The minute hand of a wall clock sits on a tube that turns with the centre shaft, and slips on it when the time is set.

Datum: the movement's front plate, z forward.
- Centre shaft: 2.95 mm diameter from z 2.5 to beyond the hand.
- A gear 2 mm thick with a 6 mm bore must be fixed to the tube, its rear face at z 3.5.
- A wave washer, 10 mm bore, presses on the gear's rear face from z 2.7 with 15 N. The tube must keep it central.
- A fixed bridge starts at z 6.5, and its pipe, 6 mm bore, surrounds the tube up to z 21.
- Minute hand: 0.8 mm thick, 4.3 mm square hole, rear face at z 26. A loose collet on the shaft presses it back against the tube.
- The clutch slips at about 17 N·mm.
- 300 a year.

Gear and hand must turn as one, so the tube has a riveted joint at one end and a square at the other. Riveting asks for soft brass, C260, turned with a 3 mm bore that runs on the 2.95 mm shaft.

At the rear a 9.8 mm flange, 0.5 mm thick, stops the gear and also fits inside the washer's bore, which keeps the washer central. The gear sits on a 5.98 mm seat. The rivet is spread to 7 mm and only 0.3 mm high, so it stays 0.7 mm below the bridge.

From there the tube is 5.5 mm across, with 0.25 mm all round inside the fixed pipe. At z 26 it is milled to a 4.2 mm square, and the step supports the hand. The square is only 0.7 mm long, shorter than the hand is thick, so the collet presses on the hand and not on the tube.

The part in CadQuery (millimetres):

```python
"""Cannon pipe.

Here z = 0 is the inner face of the movement's back plate; the brief's datum, the front of the front plate, is at z = 51 (FRONT).
"""

import cadquery as cq

TIGHT = 0.02
EDGE = 0.2
PLATE_T = 4
GAP = 47
FRONT = GAP + PLATE_T
RIVET = 0.3
WHEEL_T = 2
WHEEL_BORE = 6
ARBOR_D = 3
HAND_WAVE = (10, 12.6, 0.2, 0.8)  # 15 N: the minute hand slips at 17 N mm, and its weight makes 1.8
CANNON_Z = FRONT + 3.5
MINUTE_HAND_Z = 77
HAND_SQUARE = 4.2
CANNON_PIPE = [CANNON_Z - 0.5, (HAND_WAVE[0] - 0.2, CANNON_Z), (WHEEL_BORE - TIGHT, CANNON_Z + WHEEL_T), (7, CANNON_Z + WHEEL_T + RIVET), (5.5, MINUTE_HAND_Z + 0.7)]


def outline(steps):
    """Radius and height along a stepped round piece: both ends are chamfered, and a slight step is a lead-in."""
    points, z = [], steps[0]
    for d, end in steps[1:]:
        lead = 0.5 if points and abs(d / 2 - points[-1][0]) < EDGE else 0
        points += [(d / 2, z + lead), (d / 2, end)]
        z = end
    (r0, z0), (r1, z1) = points[0], points[-1]
    first, last = min(EDGE, (points[1][1] - z0) / 3), min(EDGE, (z1 - points[-2][1]) / 3)
    return [(r0 - first, z0), (r0, z0 + first), *points[1:-1], (r1, z1 - last), (r1 - last, z1)]


def turned(steps, bore=0):
    points = outline(steps)
    return (
        cq.Workplane("XZ")
        .polyline([(bore / 2, points[0][1]), *points, (bore / 2, points[-1][1])])
        .close()
        .revolve(360, (0, 0), (0, 1))
    )


def flats(across, start):
    """What the mill takes off to leave a square."""
    return cq.Workplane("XY").workplane(offset=start).circle(across).rect(across, across).extrude(20)


result = turned(CANNON_PIPE, ARBOR_D).cut(flats(HAND_SQUARE, MINUTE_HAND_Z))
```
